This housing holds the motor of a robot joint and centres its strain wave gear. Datum: the gear's fixed ring lies on z = 0; the motor is below.

- Fixed ring: 110 mm outside, with an 88 mm recess 2.2 mm deep and twelve 5.5 mm holes on a 100 mm circle. Eight M5 screws pass on into the robot's link; four M5 × 30 must hold the drive together by itself.
- Link: a ledge at z = -6, a 90 mm bore below it, a 5 mm dowel on the 100 mm circle, midway between two of the holes. Four 5.5 mm holes in the ledge take the tips of the M5 × 30, which reach z = -10.
- Turning cam: leave it free above z = 2.5, except within 21 mm of the axis, where it begins at z = 6.5.
- Shaft: 30 mm, with a 30 × 37 × 4 ball bearing at z = -3 to 1 and a 30 × 37 × 4 lip seal.
- Stator: 76 × 18 mm, bonded, with 5 mm windings at each end and a bare rim of 2 mm.
- Rear plate: a 76.03 mm pilot, 2 mm high, and three M3 screws.

Peak output torque is 333 N·m. Motor heat must reach the link, and grease must stay in the gear. 300 a year.

Aluminium 6061 leads the stator's heat into the link and turns easily. The gear pilot is turned first; bearing and stator seats follow, clocked on the bore, because gear and rotor must share one axis.

The pilot is 87.99 mm, only 0.005 mm a side under the recess. A flange of 110 × 6 mm lies between gear and link, so the gear's torque passes through it in the screw clamp: 333 / 0.050 = 6.7 kN at the circle. Four of its holes are tapped through the full 6 mm for the M5 × 30.

A nose of 41 mm reaches z = 6 inside the cam and holds the lip seal. Under it a 1 mm shoulder gives the bearing a solid stop.

The stator seat is 76.04 mm, which leaves 0.02 mm a side for adhesive. The 89.96 mm outside gives a 7 mm wall, with the M3 threads in its middle. An O-ring groove at z = -11 seals the housing in the link's bore.

The model, in build123d:

```python
"""Motor housing 32."""

import math
from dataclasses import dataclass, replace
from functools import cache
from build123d import *

FIT = 0.02
CENTRING = 0.005  # a side, off the pilots that centre a strain wave mesh
PRESS = 0.01  # on the diameter, under a bearing ring or round a dowel
LEAD = 0.4  # lead-in chamfer
PITCH = {1.6: 0.35, 2.5: 0.45, 3: 0.5, 4: 0.7, 5: 0.8, 6: 1, 10: 1.5}
CLEAR = {1.6: 1.8, 2.5: 2.9, 3: 3.4, 4: 4.5, 5: 5.5, 6: 6.6, 10: 11}
FLANGE_T, REGISTER = 6, 2  # motor housing: its flange, and its pilots for circular spline and brake plate
BALL_W = 4
RECESS_H = 5
NIP, SHIM_T = 0.2, 0.15  # the output bearing stands out of its housing by NIP; friction shims on both faces of the hub
DOWEL_IN = 7
BRAKE_L = 11.5
PILLAR_H = 12
READER_T = 1.2
SPACER_H = 3
BOARD_T = 1.6
PILLAR_ANGLES = (-45, -165, -285)
O_RING_AT = -11
O_RING_GROOVE = (2, 1.15)
MOUNT_ANGLES = tuple(22.5 + 45 * k for k in range(8))


@dataclass(frozen=True)
class Motor:
    """A frameless motor with the shaft, brake and encoder that go with it."""

    frame: int  # motors of one frame share shaft, bearings, brake and encoder
    od: float
    stack: float
    ends: float  # end windings
    gap_d: float
    bore: float
    rim: float  # bare end face of the stack
    overhang: float  # of the rotor, at each end of the stack
    wall: float  # of the housing, before the end windings
    nose: float  # how far the housing reaches toward the gear, round the input seal
    seal: tuple  # input seal: outside, width
    plate: float  # the brake plate's thickness
    torque: float
    amps: float
    journal: float
    bearing: str
    bearing_od: float
    hollow: float
    tail: float
    flats: float
    tip_screw: float
    tip_screws: int
    case: float
    plate_pcd: float
    tube: float
    way: float  # the tube's bore
    passage: float  # the hole in the next link
    tube_bearing: str
    tube_bearing_od: float
    tube_seal_od: float
    brake_d: float
    brake_bore: float
    brake_pcd: float
    brake_torque: float
    lead_r: float
    grams: tuple  # stator, rotor, brake

    seal_low = property(lambda m: m.nose - m.seal[1])
    front_bearing = property(lambda m: m.seal_low - 1 - BALL_W)
    boss_r = property(lambda m: m.bearing_od / 2 + 2)  # round the seal and that bearing
    winding_r = property(lambda m: m.od / 2 - m.rim + 0.5)
    stack_top = property(lambda m: -m.wall - 0.5 - m.ends)
    stack_low = property(lambda m: m.stack_top - m.stack)
    rotor_top = property(lambda m: m.stack_top + m.overhang)
    rotor_low = property(lambda m: m.stack_low - m.overhang)
    plate_front = property(lambda m: m.stack_low - m.ends - 0.5)
    case_end = property(lambda m: m.plate_front - REGISTER)
    plate_back = property(lambda m: m.plate_front - m.plate)
    rear_bearing = property(lambda m: m.plate_back + 2.5)
    tail_top = property(lambda m: m.plate_back + 0.5)  # inside the plate, so that the brake disc floats
    brake_back = property(lambda m: m.plate_back - BRAKE_L)
    shaft_end = property(lambda m: m.brake_back + 3.5)
    board_front = property(lambda m: m.plate_back - PILLAR_H - READER_T - SPACER_H)
    board_back = property(lambda m: m.board_front - BOARD_T)
    heat_sink = property(lambda m: m.frame > 50)  # at rated current its board loses 5 to 7 W


MOTOR_70 = Motor(frame=70, od=70, stack=18, ends=5, gap_d=51, bore=40, rim=2, overhang=2, wall=3, nose=6, seal=(37, 4), plate=4,
                 torque=1.25, amps=8.2, journal=30, bearing="6706", bearing_od=37,
                 hollow=19, tail=26, flats=24, tip_screw=2.5, tip_screws=6, case=85, plate_pcd=77.5,
                 tube=15, way=13, passage=15, tube_bearing="6702", tube_bearing_od=21, tube_seal_od=21,
                 brake_d=56, brake_bore=38, brake_pcd=48, brake_torque=1.3, lead_r=31, grams=(273, 112, 160))
MOTOR_76 = replace(MOTOR_70, od=76, gap_d=54, torque=1.5, amps=9.8, case=90, plate_pcd=83, grams=(330, 150, 160))


@dataclass(frozen=True)
class Gear:
    """A strain wave cup set on a crossed roller bearing."""

    size: int
    ratio: int
    motor: Motor
    rating: tuple  # the set's rated torque; the joint's rated and peak torque and speed
    od: float
    width: float
    pcd: float
    screw: float
    screws: int
    screw_l: float
    case_pcd: float  # of the screws that hold the cartridge together
    register: float
    spigot: tuple  # of the circular spline, toward the cup: diameter, height
    teeth_d: float
    cam_w: float  # width of the wave generator's cam and flexible bearing
    room: float  # the bore that the flexing cup and its grease need
    cup: float  # length to the flexspline's boss face
    boss: float
    boss_t: float
    boss_bore: float
    hub_pcd: float
    hub_screw: float
    hub_screws: int
    hub_screw_l: float
    dowel_l: float
    web: float  # of the link on the hub
    link_pcd: float
    link_screw: float
    link_screw_l: float
    race_z: float
    race_bore: float
    race_od: float
    race_w: float
    roller: float
    seal: tuple  # output seal: bore, outside
    seam_seal: tuple  # bore, outside
    barrel: float
    flange: float
    mount_pcd: float
    mount_screw: float
    mount_screw_l: float
    clamp_pcd: float
    clamp_screw: float
    clamp_screws: int
    grams: tuple  # circular spline, flexspline, wave generator, outer ring, inner ring, shim

    teeth_top = property(lambda g: g.width + g.spigot[1])
    out = property(lambda g: g.race_z + g.race_w)
    rim = property(lambda g: g.out - NIP)
    hub_back = property(lambda g: g.cup + SHIM_T)
    floor = property(lambda g: g.out + RECESS_H)
    top = property(lambda g: g.floor + g.web)
    hub_front = property(lambda g: g.floor - SHIM_T)
    pinned = property(lambda g: g.case_pcd > g.od)  # the screws pass outside the circular spline, which is clamped and doweled
    stepped = property(lambda g: g.barrel < g.od)  # the link's screws pass through the circular spline


GEAR_32 = Gear(size=32, ratio=160, motor=MOTOR_76, rating=(178, 156, 333, 90), od=110, width=14, pcd=100, screw=5, screws=12, screw_l=30, case_pcd=100,
               register=88, spigot=(90, 3), teeth_d=81.3, cam_w=11.8, room=86, seam_seal=(111, 116),
               cup=37.8, boss=52, boss_t=6.8, boss_bore=26, hub_pcd=40, hub_screw=5, hub_screws=8, hub_screw_l=16, dowel_l=32,
               web=10, link_pcd=40, link_screw=5, link_screw_l=16, race_z=40, race_bore=50, race_od=80, race_w=13, roller=4.9, seal=(60, 70), barrel=91,
               flange=110, mount_pcd=100, mount_screw=5, mount_screw_l=35, clamp_pcd=84.5, clamp_screw=2.5, clamp_screws=16, grams=(445, 178, 267, 157, 113, 1.1))


def polar(r, angle):
    return r * math.cos(math.radians(angle)), r * math.sin(math.radians(angle))


FLIP = Rot(180, 0, 0)


def outline(*corners):
    """A face in xy through (x, y) or (x, y, edge): a chamfer, or a radius if edge is negative."""
    points, bends = [Vector(*c[:2]) for c in corners], []
    for k, corner in enumerate(corners):
        at, edge = points[k], corner[2] if len(corner) > 2 else 0
        back, on = (points[k - 1] - at).normalized(), (points[(k + 1) % len(points)] - at).normalized()
        if edge >= 0:
            bends.append([at + back * edge, at + on * edge] if edge else [at])
            continue
        half = math.acos(back.dot(on)) / 2
        reach = -edge / math.tan(half)
        bends.append([at + back * reach, at + (back + on).normalized() * (edge - edge / math.sin(half)), at + on * reach])
    edges = []
    for bend, following in zip(bends, bends[1:] + bends[:1]):
        if len(bend) > 1:
            edges.append(Edge.make_line(*bend) if len(bend) == 2 else Edge.make_three_point_arc(*bend))
        if (following[0] - bend[-1]).length > 1e-6:
            edges.append(Edge.make_line(bend[-1], following[0]))
    return Face(Wire(edges))


def half_section(*corners):
    """The same through (r, z), to revolve about z."""
    return Plane.XZ * outline(*corners)


def band(bore, outside, low, high, edge=0):
    return half_section((bore / 2, low, edge), (outside / 2, low, edge), (outside / 2, high, edge), (bore / 2, high, edge))


def spaced(count, first=0):
    return [first + 360 * k / count for k in range(count)]


def on_circle(pcd, angles, z, up=True):
    return [Pos(*polar(pcd / 2, a), z) * (Pos() if up else FLIP) for a in angles]


@dataclass(eq=False)
class Holes:
    """Like holes. Each place is a mouth, with z pointing out of it."""

    at: list
    d: float
    depth: float
    kind: str = "drill"  # or "tap", "ream"
    blind: bool = False
    counterbore: tuple = ()
    countersink: float = 0

    pitch = property(lambda h: PITCH.get(h.d, 0))
    drill = property(lambda h: round({"drill": h.d, "tap": h.d - h.pitch, "ream": round(h.d, 1) - (0.1 if h.blind else 0.2)}[h.kind], 2))
    run_out = property(lambda h: {"drill": 0, "tap": 2 * h.pitch, "ream": 1}[h.kind])
    finish_depth = property(lambda h: h.depth if h.blind else h.depth + h.run_out + 0.3)
    drill_depth = property(lambda h: h.finish_depth + h.run_out)
    tip_depth = property(lambda h: h.drill_depth + 0.3 * h.drill)

    def section(self):
        r = self.d / 2
        mouth = [(r, 0)]
        if self.counterbore:
            mouth = [(self.counterbore[0] / 2, 0), (self.counterbore[0] / 2, -self.counterbore[1]), (r, -self.counterbore[1])]
        if self.countersink:
            mouth = [(self.countersink / 2, 0), (r, r - self.countersink / 2)]
        floor = [(0, -self.depth)]
        if self.blind:
            floor = [(self.drill / 2, -self.depth), (self.drill / 2, -self.drill_depth)] * (self.kind != "drill") + [(0, -self.tip_depth)]
        return half_section((0, 0.05), (mouth[0][0] + (0.05 if self.countersink else 0), 0.05), *mouth[1:], (r, -self.depth), *floor)


def dowel_seats(places, d):
    return Holes(places, d - PRESS, DOWEL_IN, "ream", blind=True)


def cut_holes(groups):
    """Takes the holes out of the part that is being built."""
    for holes in groups:
        cutter = Solid.revolve(holes.section(), 360, Axis.Z)
        with Locations(*holes.at):
            add(cutter, mode=Mode.SUBTRACT)


def spline_angles(g):
    return spaced(g.screws, 15 if g.stepped else 0)


def cartridge_angles(g):
    """The screws that hold a cartridge together."""
    return spline_angles(g)[1::3] if g.stepped else spline_angles(g)


def mount_angles(g):
    return [a for a in spline_angles(g) if a not in cartridge_angles(g)] if g.stepped else MOUNT_ANGLES


def plate_places(m, z):
    return on_circle(m.plate_pcd, [a + 30 for a in PILLAR_ANGLES], z, up=False)


def clock_places(g, z):
    """The dowel between a cartridge and the link that holds it."""
    return on_circle(g.mount_pcd, [0], z)


def spline_dowel_places(g, z):
    return on_circle(g.pcd, spaced(2, 22.5), z)


def motor_housing_holes(g):
    return [Holes(on_circle(g.mount_pcd, mount_angles(g), 0), CLEAR[g.mount_screw], FLANGE_T), Holes(clock_places(g, 0), g.mount_screw + 0.02, FLANGE_T, "ream"),
            Holes(on_circle(g.case_pcd, cartridge_angles(g), 0), g.screw, FLANGE_T if g.stepped else 2 * g.screw + 1.2, "tap", blind=not g.stepped),
            Holes(plate_places(g.motor, g.motor.case_end), 3, 9, "tap", blind=True), *[dowel_seats(spline_dowel_places(g, 0), g.screw)] * g.pinned]


@cache
def make_motor_housing(g):
    """The input seal sits in a nose, inside the wave generator's cam."""
    m = g.motor
    seat, seal, case, stator, pilot = m.bearing_od / 2, m.seal[0] / 2, m.case / 2 - FIT, m.od / 2 + FIT, g.register / 2 - CENTRING
    nose = [(m.boss_r, m.nose, LEAD), (m.boss_r, REGISTER)] if m.nose > REGISTER else []
    boss = [(m.boss_r, -m.wall), (m.boss_r, m.front_bearing)] if m.front_bearing < -m.wall else []
    groove_w, groove_depth = O_RING_GROOVE
    with BuildPart() as housing:
        revolve(half_section((seal, m.nose, LEAD), *nose, (pilot, REGISTER, 0.3), (pilot, 0),
                             (g.flange / 2, 0, LEAD), (g.flange / 2, -FLANGE_T, LEAD), (case, -FLANGE_T), (case, m.case_end, 0.8),
                             (stator, m.case_end, 0.3), (stator, m.stack_top), (m.winding_r, m.stack_top), (m.winding_r, -m.wall), *boss,
                             (seat, m.front_bearing, LEAD), (seat, m.front_bearing + BALL_W), (seat - 1.1, m.front_bearing + BALL_W),
                             (seat - 1.1, m.seal_low), (seal, m.seal_low)), Axis.Z)
        revolve(band(m.case - 2 * groove_depth, m.case, O_RING_AT - groove_w / 2, O_RING_AT + groove_w / 2), Axis.Z, mode=Mode.SUBTRACT)
        cut_holes(motor_housing_holes(g))
    return housing.part


result = make_motor_housing(GEAR_32)
```
